- Seals a long cast cover to the flank of a robot's forearm, over a belt drive.
- Both faces are milled flat and have round ends. Sizes run from a centre line 310 mm long.
- Forearm: recess to 48 mm from that line, outer edge at 61 mm.
- Cover: rim from about 49 to 61 mm.
- Sixteen M4 screws, 55 mm from the line: five along each side at 77.5 mm pitch, and three round each end, at its tip and 45° to both sides.
- Dust and splashing water (IP54), some grease; the cover comes off to tension the belt.
- The product has two such joints: 2,000 a year.

Metal faces with closely set screws can press solid rubber evenly, so I use a flat NBR gasket, 1 mm thick, pressed to 0.8 mm. NBR stands the grease.

It follows the rim as a closed band 12.5 mm wide, from 48 to 60.5 mm off the centre line. The outer edge is therefore cut 0.5 mm inside the castings' edge, but that is too little to hide it. Solid rubber keeps its volume: pressed from 1 to 0.8 mm, the 11.5 mm between the faces spread to 11.5 / 0.8 = 14.4 mm, or about 1.4 mm at each edge, so up to 0.9 mm stands out round the cover. The seal doesn't suffer. To hide the rubber, the outer edge must be cut at 59 mm, which still leaves 1.75 mm outside the holes. Sixteen 4.5 mm holes leave 4.75 mm of rubber toward the belt and 3.25 mm toward the outside. The screws also hold the band in place while the cover goes on.

The shape is symmetrical about its length and the same on both faces, so one steel-rule die serves both flanks.

CAD program (FreeCAD, mm):

```python
"""Side gasket."""

import math
import FreeCAD as App
import Part
from FreeCAD import Vector

M4_CLEAR = 4.5


def polar(radius, angle):
    return radius * math.cos(math.radians(angle)), radius * math.sin(math.radians(angle))


GASKET_T = 1
FORK_R = 61
FORK_L = 310
TRAY_R = 48
COVER_SCREW_R = 55
COVER_SCREWS = [*[(FORK_L * k / 4, side * COVER_SCREW_R) for side in (1, -1) for k in range(5)],
                *[polar(COVER_SCREW_R, a) for a in (135, 180, 225)], *[(FORK_L + x, y) for x, y in (polar(COVER_SCREW_R, a) for a in (-45, 0, 45))]]


def stadium(start, end, radius):
    a, b = Vector(start, -radius, 0), Vector(end, -radius, 0)
    c, d = Vector(end, radius, 0), Vector(start, radius, 0)
    return Part.Face(Part.Wire([
        Part.LineSegment(a, b).toShape(),
        Part.Arc(b, Vector(end + radius, 0, 0), c).toShape(),
        Part.LineSegment(c, d).toShape(),
        Part.Arc(d, Vector(start - radius, 0, 0), a).toShape(),
    ]))


def round_holes(points, d):
    return [Part.makeCylinder(d / 2, GASKET_T, Vector(x, y, 0)) for x, y in points]


gasket = stadium(0, FORK_L, FORK_R - 0.5).extrude(Vector(0, 0, GASKET_T))
gasket = gasket.cut(stadium(0, FORK_L, TRAY_R).extrude(Vector(0, 0, GASKET_T)))
gasket = gasket.cut(Part.makeCompound(round_holes(COVER_SCREWS, M4_CLEAR)))

result = gasket
Part.show(result)
```
